A weight carriage on a gym machine comes to rest on a rubber bumper, which stands on a short shelf behind a post. The shelf needs support from below. The datum is the corner where the shelf's underside meets the post's back face.

- Shelf: square tube, 38 × 38, 2 mm wall, S235, 124 mm long, level, welded to the post.
- Post: 50 mm wide, upright, 3 mm wall.
- The bumper presses at 100 mm from the post. Let go from 100 mm up, the 690 N carriage squeezes it by 25 mm: 690 × 125 / 25 = 3450 N on average.
- The bumper's M8 bolt ends under the shelf at 100 mm, with a 16 mm washer and a nut that a spanner must reach.
- Indoors; 3,000 a year.

Rubber pushes harder the more it is squeezed, so the force peaks at about twice its average, 6900 N. The falling carriage thus puts 6900 N × 100 mm = 690 N·m on the shelf's root. Over the tube's own 38 mm height, that pulls on the upper weld with 18.2 kN if the side walls bear nothing. They do help, but even with them the tube's section modulus is only 3.1 cm³, and its 38 × 2 mm upper wall is stressed to 690 N·m / 3.1 cm³ = 223 N/mm². It yields at 235 N/mm², which leaves too little to spare at a weld that is struck again and again. A plate that reaches 70 mm down the post raises the height to 108 mm and cuts the pull to 6.4 kN, or 84 N/mm² in that wall.

A flat triangle is enough, laser cut from 4 mm S235, set upright on the middle of both tubes, and powder coated with them. Along the shelf it is 80 mm long, which ends 12 mm before the bolt's washer and leaves room for the spanner. Both tips are cut off 8 mm wide, because a sharp tip would burn away under the weld.

CAD program (OpenSCAD, mm):

```openscad
// Gusset.

$fn = 96;

PLATE = 4;

// A flat plate about x = 0, its corners given as (y, z)
rotate([90, 0, 90])
    linear_extrude(height = PLATE, center = true)
        polygon([[0, 0], [0, -70], [8, -70], [80, -8], [80, 0]]);
```
